A small indoor drone needs a housing that holds its 16.4 g camera, lets the pilot set the tilt and rides on four rubber dampers. Measure from the tilt axis on the centreline, in mm.
- Camera: 20 wide, M2 side threads on the tilt axis and 16 above it when level, lens face 15.7 ahead. Tilt from level to at least 20 degrees up, set by hand. It gives off heat, and a cable leaves its back.
- Dampers: 9.8 ahead at ±17.2, and 16.7 behind at ±13.3. Their upper necks are 3 across and 2 long, starting 10 above the axis.
- Propeller discs below come within 12.5 of the centreline, 9.8 behind the axis; cover them as little as possible.
- The deck's nose leaves a gap at least 27 wide, open to the front and reaching 12 behind the axis. The guard lies 5.8 below the axis, a battery cage 29 behind. Height limit: 34 above.
- A bump puts 8 N on the camera.
- 5,000 a year.

PC is stiff and takes knocks, and at this volume the shell is moulded, with a slide on each side for the pivot holes and tilt slots.

A 2 mm flange carries four ears with 3 mm holes, matching the damper necks. Lead-ins below help the rubber heads through. Above it a 1.5 mm arched shell narrows towards the tail. Beside the discs the hood is 12.6 to a side, so hardly more than the flange reaches over them.

Two skirts drop through the gap in the deck to the tilt axis. They stand 0.1 mm off the camera at the clamp screws, so tightening closes them on it. They are about 1.8 thick at the pivot and 2.5 at the clamp. The slots run on a 16 mm radius, are 2.2 wide and allow 0 to 25 degrees; their ends are the stops. The front is cut back in a curve for the lens. A vent in the crown and a notch at the back let air through.

The part in build123d (millimetres):

```python
"""Camera hood. Ahead is -y and up is +z; the tilt axis lies at y = -36.5, z = 25.5."""

import functools
import math
from build123d import *

LOW = (Align.CENTER, Align.CENTER, Align.MIN)
SIDES = (1, -1)
DRAFT = 1


def polar(radius, degrees, x=0.0, y=0.0):
    return x + radius * math.cos(math.radians(degrees)), y + radius * math.sin(math.radians(degrees))


def lean(height, degrees=DRAFT):
    return height * math.tan(math.radians(degrees))


PLATE_TOP = 31
FRONT_DAMPER, REAR_DAMPER = (17.2, -46.3), (13.3, -19.8)
DAMPERS = [(s * x, y) for x, y in (FRONT_DAMPER, REAR_DAMPER) for s in SIDES]
M2_CLOSE = 2.2
LEAD_IN = 0.3
DAMPER_HOLE = 3
GUARD_TOP = 19.7
CAMERA_W = 20
CAMERA_HOLES = 16
PIVOT_Y = -36.5
PIVOT_Z = 25.5
TILT_RANGE = (0, 25)
DAMPER_GAP, FLANGE_T, HOOD_WALL, HOOD_BLEND = 4.5, 2, 1.5, 0.9
FLANGE_Z = PLATE_TOP + DAMPER_GAP
FLANGE_TOP = FLANGE_Z + FLANGE_T
HOOD_ROWS = [(-51, 13.1, 8.2, 52, 54.6), (-46.5, 13.1, 8, 51, 53.5), (-42, 13, 7.7, 49.9, 52.2), (-37.5, 12.8, 7.2, 48.7, 50.7),
             (-33, 12.6, 6.7, 47.3, 49), (-29, 12.3, 6.2, 45.7, 47.1), (-25.5, 11.9, 5.7, 44, 45.1), (-22.5, 11.1, 5.2, 42, 42.9),
             (-20, 9.9, 4.7, 39.9, 40.5), (-18, 8.4, 4.2, 37.6, 38), (-17.2, 7.6, 4, 36.5, 36.8)]
BROW = [(-49.5, FLANGE_TOP), (-45.5, 43.8), (-41.7, 53.5)]
FLANGE_X, FLANGE_BACK, EAR_R = 15.2, -16.8, 3.7
CHEEK_IN, CHEEK_OUT, SKIRT_OUT, CHEEK_DRAFT = CAMERA_W / 2 + 0.1, 12.6, 12, 0.5  # the first two at the clamp screw, the third at the pivot
CLAMP_Z = PIVOT_Z + CAMERA_HOLES
CHEEK = [(-41.5, FLANGE_Z + 1, 0), (-38.5, 45, 2), (-32.5, 45, 8), (-26.4, 42.9, 2.5), (-25.8, FLANGE_Z + 1, 0)]
SKIRT = [(-43.9, 50, 0), (-43.2, 25.5, 2), (PIVOT_Y, 21.5, 4), (-27.6, 26, 2), (-26, 50, 0)]
LUG_ROOM = (-39.2, -27.4, 43.8)  # clears the camera's upper lugs
VENT_Y, VENT_L, VENT_W, NOTCH_W, NOTCH_Y = -27.6, 9, 9, 6, -19.6


def outline(corners):
    """A face from corners (x, y, radius)."""
    face = Face(Wire.make_polygon([c[:2] for c in corners]))
    for x, y, radius in corners:
        if radius:
            face = face.fillet_2d(radius, [face.vertices().sort_by_distance((x, y, 0))[0]])
    return face if face.normal_at().Z > 0 else -face


def both_halves(points):
    return [*points, *((-x, *rest) for x, *rest in reversed(points) if x)]


def hollow_corners(face):
    """The vertices at which a face's outer edge turns inward."""
    found = []
    for vertex in face.outer_wire().vertices():
        around = [polar(0.05, a, vertex.X, vertex.Y) for a in range(5, 360, 15)]
        if sum(face.is_inside((*p, vertex.Z)) for p in around) > 13:
            found.append(vertex)
    return found


def arch(y, half, crease_x, crease_z, crown, foot):
    """A section of the hood: two flanks, and a crown between the creases."""
    rise = crease_z - foot
    run = half - crease_x
    flanks = [Edge.make_bezier((s * half, y, foot), (s * (half - lean(0.55 * rise, 2)), y, foot + 0.55 * rise),
                               (s * (half - 0.12 * run), y, foot + 0.82 * rise), (s * crease_x, y, crease_z)) for s in SIDES]
    top = Edge.make_three_point_arc((crease_x, y, crease_z), (0, y, crown), (-crease_x, y, crease_z))
    return Wire([Edge.make_line((-half, y, foot), (half, y, foot)), flanks[0], top, flanks[1].reversed()])


@functools.cache
def hood_skin():
    return Solid.make_loft([arch(*row, FLANGE_Z + 0.5) for row in HOOD_ROWS])


def hood_skirts(top):
    """The two walls that hold the camera, up to that height."""
    with BuildPart() as skirts:
        with BuildSketch(Plane.XZ):
            inside = [(CHEEK_IN + lean(CLAMP_Z - z, CHEEK_DRAFT), z) for z in (top, GUARD_TOP)]
            outside = [(SKIRT_OUT + lean(z - PIVOT_Z, CHEEK_DRAFT), z) for z in (GUARD_TOP, top)]
            Polygon(*inside, *outside, align=None)
            mirror(about=Plane.YZ)
        extrude(amount=60)
        with BuildSketch(Plane.YZ):
            add(outline(SKIRT))
        extrude(amount=FLANGE_X, both=True, mode=Mode.INTERSECT)
    return skirts.part


@functools.cache
def hood_room():
    """The room under the hood, less the cheeks that hold the camera."""
    rows = []
    for (y, half, crease_x, crease_z, crown), after in zip(HOOD_ROWS[:-1], HOOD_ROWS[1:]):
        slope = math.atan2(crown - after[4], after[0] - y)
        back, down = HOOD_WALL * math.sin(slope), HOOD_WALL * math.cos(slope)
        rows.append(arch(y - back, half - HOOD_WALL, crease_x - 0.6, crease_z - down, crown - down, FLANGE_Z - 0.5))
    with BuildPart() as room:
        add(Solid.make_loft(rows))
        with BuildSketch(Plane.YZ):
            front, back, top = LUG_ROOM
            add(outline([(front - 0.2, FLANGE_Z - 0.4, 0), (back + 0.2, FLANGE_Z - 0.4, 0), (back, top - 1.5, 1.5), (PIVOT_Y + 3, top, 0), (front, top, 1.5)]))
        extrude(amount=CHEEK_IN + 0.5, both=True)
        add(hood_skirts(SKIRT[0][1]), mode=Mode.SUBTRACT)
    return room.part


def ahead_of_brow():
    with BuildPart() as ahead:
        with BuildSketch(Plane.YZ):
            with BuildLine():
                ThreePointArc(*BROW)
                Polyline(BROW[2], (BROW[2][0], 60), (-70, 60), (-70, FLANGE_Z), (BROW[0][0], FLANGE_Z), BROW[0])
            make_face()
        extrude(amount=30, both=True)
    return ahead.part


def hood_vents():
    """The vent in the crown and the air notch at the back."""
    with BuildPart() as vents:
        with BuildSketch(Plane.XY.offset(FLANGE_TOP + 3)):
            with Locations((0, VENT_Y)):
                RectangleRounded(VENT_W - 0.3, VENT_L - 0.3, 2)
        extrude(amount=12, taper=-1.5)
        with BuildSketch(Plane.XY.offset(FLANGE_Z)):
            with Locations((0, NOTCH_Y + 3)):
                RectangleRounded(NOTCH_W, 6, 2)
        extrude(amount=7, taper=-1.5)
    return vents.part


def tilt_holes():
    """Pivot hole and arc slot, in the plane of a cheek."""
    with BuildSketch() as holes:
        SlotArc(Edge.make_circle(CAMERA_HOLES, Plane((PIVOT_Y, PIVOT_Z, 0)), 90 - TILT_RANGE[1], 90 - TILT_RANGE[0]), M2_CLOSE)
        with Locations((PIVOT_Y, PIVOT_Z)):
            Circle(M2_CLOSE / 2)
    return holes.sketch


@functools.cache
def hood_blank():
    """The hood before it is hollowed."""
    with BuildPart() as blank:
        with BuildSketch(Plane.XY.offset(FLANGE_Z)) as flange:
            Polygon(*both_halves([(FRONT_DAMPER[0], BROW[0][0]), (FRONT_DAMPER[0], FRONT_DAMPER[1]), (FLANGE_X, FRONT_DAMPER[1]), (FLANGE_X, REAR_DAMPER[1]), (REAR_DAMPER[0], FLANGE_BACK)]), align=None)
            with Locations(*DAMPERS):
                Circle(EAR_R)
            fillet([v for v in hollow_corners(flange.face()) if v.Y > FRONT_DAMPER[1]], 2)
        extrude(amount=FLANGE_T)
        fillet(blank.edges().group_by(Axis.Z)[-1], 0.5)
        add(hood_skin())
        with BuildPart() as cheeks:
            with BuildSketch(Plane.YZ):
                add(outline(CHEEK))
            extrude(amount=FLANGE_X, both=True)
            with BuildSketch(Plane.XZ):
                Polygon(*both_halves([(CHEEK_OUT + lean(CLAMP_Z - z, CHEEK_DRAFT), z) for z in (FLANGE_Z, 50)]), align=None)
            extrude(amount=60, mode=Mode.INTERSECT)
            fillet([e for e in cheeks.edges() if abs(e.center().X) > CHEEK_IN and e.center().Z > FLANGE_TOP], HOOD_BLEND)
        fillet([e for e in blank.edges() if abs(e.center().Z - FLANGE_TOP) < 0.02 and e.center().Y > FRONT_DAMPER[1] and e.distance_to(hood_skin()) < 0.01], HOOD_BLEND)
    return blank.part


with BuildPart() as hood:
    add(hood_blank())
    add(hood_room(), mode=Mode.SUBTRACT)
    add(hood_skirts(FLANGE_Z + 1))
    add(ahead_of_brow(), mode=Mode.SUBTRACT)
    add(hood_vents(), mode=Mode.SUBTRACT)
    with BuildSketch(Plane.YZ):
        add(tilt_holes())
    extrude(amount=FLANGE_X, both=True, mode=Mode.SUBTRACT)
    with Locations(*((*p, FLANGE_Z) for p in DAMPERS)):
        Hole(DAMPER_HOLE / 2)
        Cone(DAMPER_HOLE / 2 + LEAD_IN, DAMPER_HOLE / 2, LEAD_IN, align=LOW, mode=Mode.SUBTRACT)

result = hood.part
```
